- Fixed axle for one planet gear in a miniature joint reducer.
- It is held in an aluminium cheek 2 mm thick, in a 2.00 mm hole. The hole's outer mouth may be widened to 2.7 mm.
- Nothing may stand past the cheek's outer face, because a moving plate passes 0.2 mm from it.
- The hardened planet has a 2.03 mm bore and is 1.8 mm wide. It starts 0.05 mm inside the cheek.
- A turning carrier lies 1.95 mm inside the cheek and must not be touched, even if the pin is pushed hard during fitting.
- Side load from the gear at stall: 38 N. The planet turns both ways, in grease.
- 210 a year.

The danger is a pin pressed in too far, since the carrier turns just beyond its end. A head 2.6 mm across and 0.4 mm thick stops the pin in the hole's widened mouth, flush with the cheek. At 3.75 mm overall, the tip then ends 0.2 mm short of the carrier.

Behind the head the seat is 2.015 mm, a light press in the 2.00 mm hole. The free end is 1.99 mm, so the planet turns with 0.04 mm of clearance.

The gear's 38 N acts 0.95 mm from the cheek. That makes 36 N mm, or about 47 MPa of bending, so strength is no concern. Wear is: the hardened planet would eat a soft pin. The pin is therefore turned from 42CrMo4, hardened and ground. A 0.2 mm chamfer leads the gear on.

CAD program (build123d, mm):

```python
"""Planet pin."""

from math import acos, sin, tan
from build123d import *

PIN = 1.99
PLANET_PIN_SEAT = 2.015
PLANET_PIN_L = 3.75
PLANET_PIN_HEAD = (2.6, 0.4)
LEFT = -7.8
CHEEKS = (-5.8, 4.7)


def outline(*corners):
    """A face through corners (u, v), or (u, v, radius) where they are rounded."""
    points, ends = [Vector(c[0], c[1]) for c in corners], []
    for k, corner in enumerate(corners):
        p = points[k]
        a, b = (points[k - 1] - p).normalized(), (points[(k + 1) % len(points)] - p).normalized()
        r, half = corner[2] if len(corner) > 2 else 0, acos(a.dot(b)) / 2
        ends.append((p + a * (r / tan(half)), p + (a + b).normalized() * (r / sin(half) - r), p + b * (r / tan(half))) if r else (p,))
    edges = []
    for end, following in zip(ends, ends[1:] + ends[:1]):
        if len(end) > 1:
            edges.append(Edge.make_three_point_arc(*end))
        if (following[0] - end[-1]).length > 1e-6:
            edges.append(Edge.make_line(end[-1], following[0]))
    face = Face(Wire(edges))
    return face if face.normal_at().Z > 0 else -face


def turn_profile(*profile):
    """Revolves a closed (radius, z) profile about Z."""
    with BuildSketch(Plane.XZ) as section:
        add(outline(*profile))
    revolve(section.sketch, Axis.Z)


def planet_pin_profile():
    (head_d, head_t), seat_r, r, cheek = PLANET_PIN_HEAD, PLANET_PIN_SEAT / 2, PIN / 2, CHEEKS[0] - LEFT
    return [(head_d / 2, 0), (head_d / 2, head_t), (seat_r, head_t), (seat_r, cheek - 0.1), (r, cheek), (r, PLANET_PIN_L - 0.2), (r - 0.2, PLANET_PIN_L)]


with BuildPart() as pin:
    turn_profile((0, 0), *planet_pin_profile(), (0, PLANET_PIN_L))

result = pin.part
```
